Background: the first link of a robot's arm can be drawn out by hand. This part is its fixed lower member, in which a 40 mm tube slides.

Heights count from the shoulder on the socket at its foot:
- Foot: the socket has a spigot 43.8 mm across and 28 mm high, with four M4 threads at 14 mm, at 45° to the bending plane. The tube is glued to it as well as screwed.
- Sliding tube: its lower end stands at 30 mm when shut, and comes out 155 mm. At least 60 mm of it must then remain inside.
- Guides: bushes of 43.8 mm outside diameter.
- Top: a clamp collar of 48.1 mm bore grips the outside and rises 23 mm above the end. The next joint comes down to 319 mm.
- Load: 250 Nm of bending at peak.
- Rain runs down inside along the sliding tube, and must not collect.
- Quantity: 40 a year.

Spigot, bushes and collar all suit a round tube of 48 mm outside and 44 mm inside, so I saw it from drawn stock and only drill it.

At 261 mm long it still holds 261 - 185 = 76 mm of the sliding tube when that is fully out. The collar then ends at 284 mm, 35 mm short of the joint above.

The plain section has a modulus of 3190 mm³; across the four screw holes about 2790 mm³ remain. There 250 Nm gives 90 MPa. Even three times that at a hole's edge stays well below the yield of 7075, so a 2 mm wall is enough. On the spigot the glue carries the bending, at about 6 MPa of shear; the screws alone would take about 4 kN each, enough to shear a stainless M4.

The screw holes are 4.5 mm, at the height of the socket's threads. Two 3 mm drain holes, front and rear, have their centres at 28.5 mm. Their lower edges lie just below the spigot's top, so no water stands on it. Anodising protects the tube inside and out.

The part in build123d (millimetres):

```python
"""Outer tube."""

import math
from build123d import *

OUTER_D, OUTER_WALL, OUTER_FROM, OUTER_TO = 48, 2, 84, 345
SOCKET_LAP = 28
DRAIN_D = 3
CLEARANCE = {3: 3.4, 4: 4.5, 5: 5.5, 6: 6.6, 8: 9}
CUT = Mode.SUBTRACT


def polar(r, angle):
    return r * math.cos(math.radians(angle)), r * math.sin(math.radians(angle))


def turned(*profile, mode=Mode.ADD):
    """Revolves a profile of (diameter, z) about Z; a third number chamfers that corner."""
    with BuildSketch(Plane.XZ) as section:
        Polygon(*[(p[0] / 2, p[1]) for p in profile], align=None)
        for d, z, *size in profile:
            if size:
                chamfer(section.vertices().sort_by_distance((d / 2, z, 0))[0], *size)
    revolve(section.sketch, Axis.Z, mode=mode)


def sleeve(bore, outside, z0, z1, *edge):
    turned((bore, z0, *(edge if bore else ())), (outside, z0, *edge), (outside, z1, *edge), (bore, z1, *(edge if bore else ())))


def radial(angle, r, z):
    """The plane that touches a round piece at that angle and height; holes run inward from it with a positive depth."""
    return Plane((*polar(r, angle), z), x_dir=(0, 0, 1), z_dir=(*polar(-1, angle), 0))


def radial_holes(angles, r, z, d, depth):
    with BuildSketch(*[radial(a, r, z) for a in angles]) as circles:
        Circle(d / 2)
    for face in circles.sketch.faces():
        extrude(face, amount=depth, mode=CUT)


TUBE_SCREW_ANGLES = (45, 135, 225, 315)

length = OUTER_TO - OUTER_FROM
with BuildPart() as tube:
    sleeve(OUTER_D - 2 * OUTER_WALL, OUTER_D, 0, length)
    radial_holes(TUBE_SCREW_ANGLES, OUTER_D / 2, SOCKET_LAP / 2, CLEARANCE[4], 4)
    radial_holes((90, 270), OUTER_D / 2, SOCKET_LAP + 0.5, DRAIN_D, 4)  # they drain the rain that runs down along the sliding tube

result = tube.part
```
